Most of a hub motor's stator core is one repeated sheet: 64 to a motor, 640,000 a year. The core is 36 mm long in all. Its other eight sheets, at one end, differ only in three slot mouths, widened to 4.3 mm for Hall latches, and the very last has through holes for the interlocks, which ends the stack.
- Outside it, 30 magnet poles turn at 50 mm radius with a 0.5 mm air gap, at up to 250 rpm.
- 27 coils, one on each tooth, have 15 turns of three 0.63 mm wires. They are wound in through the slot mouths, over a 0.2 mm liner.
- Inside, it is pressed on a rim of 56.09 mm diameter, with a keyway 4.25 mm wide whose floor is at radius 26.95, in line with a tooth.
- Three moulded pegs of 1.4 mm diameter enter the core's ends at radius 29.9, at 0, 160 and 200 degrees from the key.
- The sheets must hold together as a stack before pressing. Torque is 18 N m at peak.

250 rpm with 15 pole pairs is only 62.5 Hz, so ordinary 0.5 mm M400-50A is thin enough. At this number a progressive die stamps the sheet.

The 27 teeth are 4.7 mm wide with parallel sides, so the flux meets an even section. The slots between them take 90 wires, 28 mm² of copper. Their mouths are 2.4 mm wide, which lets the wire in while the tooth tips still cover most of the gap.

The yoke is 4 mm deep. A tooth's flux parts to both sides there, so the iron right behind a tooth's root carries little. The nine interlocks and three peg holes sit at that place, at radius 29.9. Each interlock is a 1.5 mm peg, half-sheared by 0.25 mm and pressed 0.02 mm tight into the next sheet, so the stack leaves the die in one piece. A 4 mm key in the bore clocks it.

The part in build123d (millimetres):

```python
"""Lamination."""

import math
from build123d import *

SLOTS = 27
SHEET_T = 0.5
STATOR_R = 49.5
CORE_BORE_R = 28
TOOTH_W = 4.7
SLOT_FLOOR = 32
SLOT_ROOF = 47.6
SLOT_NECK = 48.6
SLOT_MOUTH = 2.4
SLOT_CORNER_R = 0.5
TOOTH_PITCH = 360 / SLOTS
CORE_KEY = (4, 27.2)  # width, radius of its tip
YOKE_R = 29.9  # interlocks and pegs lie behind a tooth's root, where the flux has parted to both sides
INTERLOCKS = 9
INTERLOCK = (1.5, 0.25)  # half-sheared: diameter, height
INTERLOCK_PRESS = 0.02
PEG_TEETH = (0, 12, 15)  # one of each phase
PEG_HOLE_D = 1.6
HALL_AT = 7.5 * TOOTH_PITCH  # the latches lie in slot mouths between two phases
HALL_PITCH = 3 * TOOTH_PITCH  # 600 electrical degrees: a third of a cycle apart
HALL_NOTCH = (4.3, 47.7)  # width, radius of its floor


def polar(radius, angle):
    return radius * math.cos(math.radians(angle)), radius * math.sin(math.radians(angle))


def slope(angle):
    return math.tan(math.radians(angle))


def contour(corners, plane=Plane.XZ):
    """A face through corners (x, y), or (x, y, radius) where one is rounded."""
    with BuildSketch(plane) as face:
        Polygon(*[corner[:2] for corner in corners], align=None)
        for x, y, *radius in corners:
            if radius:
                fillet(face.vertices().sort_by_distance((x, y, 0))[0], radius[0])
    return face.sketch


def both_sides(corners):
    """Corners, and their mirror images about the x axis on the way back."""
    return [*corners, *[(x, -y, *radius) for x, y, *radius in reversed(corners)]]


def slot_half_width(radius):
    return radius * slope(TOOTH_PITCH / 2) - TOOTH_W / 2 / polar(1, TOOTH_PITCH / 2)[0]


SLOT = both_sides([(SLOT_FLOOR, slot_half_width(SLOT_FLOOR), SLOT_CORNER_R), (SLOT_ROOF, slot_half_width(SLOT_ROOF), 0.3), (SLOT_NECK, SLOT_MOUTH / 2, 0.3), (STATOR_R + 0.6, SLOT_MOUTH / 2)])
NOTCH = both_sides([(HALL_NOTCH[1], HALL_NOTCH[0] / 2), (STATOR_R + 0.6, HALL_NOTCH[0] / 2)])
HALL_ANGLES = [-HALL_PITCH, 0, HALL_PITCH]
PEG_PLACES = [polar(YOKE_R, tooth * TOOTH_PITCH) for tooth in PEG_TEETH]
INTERLOCK_PLACES = [polar(YOKE_R, TOOTH_PITCH + k * 360 / INTERLOCKS) for k in range(INTERLOCKS)]
PIT_D = INTERLOCK[0] - INTERLOCK_PRESS
notched = False
last = False

slot, notch = contour(SLOT, Plane.XY), contour(NOTCH, Plane.XY)
with BuildPart() as sheet:
    with BuildSketch():
        Circle(STATOR_R)
        Circle(CORE_BORE_R, mode=Mode.SUBTRACT)
        with Locations((CORE_KEY[1], 0)):
            Rectangle(2, CORE_KEY[0], align=(Align.MIN, Align.CENTER))
        with PolarLocations(0, SLOTS, TOOTH_PITCH / 2):
            add(slot, mode=Mode.SUBTRACT)
        if notched:
            with Locations(*[Rot(0, 0, HALL_AT + angle) for angle in HALL_ANGLES]):
                add(notch, mode=Mode.SUBTRACT)
        with Locations(*PEG_PLACES):
            Circle(PEG_HOLE_D / 2, mode=Mode.SUBTRACT)
    extrude(amount=SHEET_T)
    with BuildSketch(), Locations(*INTERLOCK_PLACES):
        Circle(PIT_D / 2)
    extrude(amount=SHEET_T if last else INTERLOCK[1], mode=Mode.SUBTRACT)
    if not last:
        with BuildSketch(Plane.XY.offset(SHEET_T)), Locations(*INTERLOCK_PLACES):
            Circle(INTERLOCK[0] / 2)
        extrude(amount=INTERLOCK[1])

result = sheet.part
```
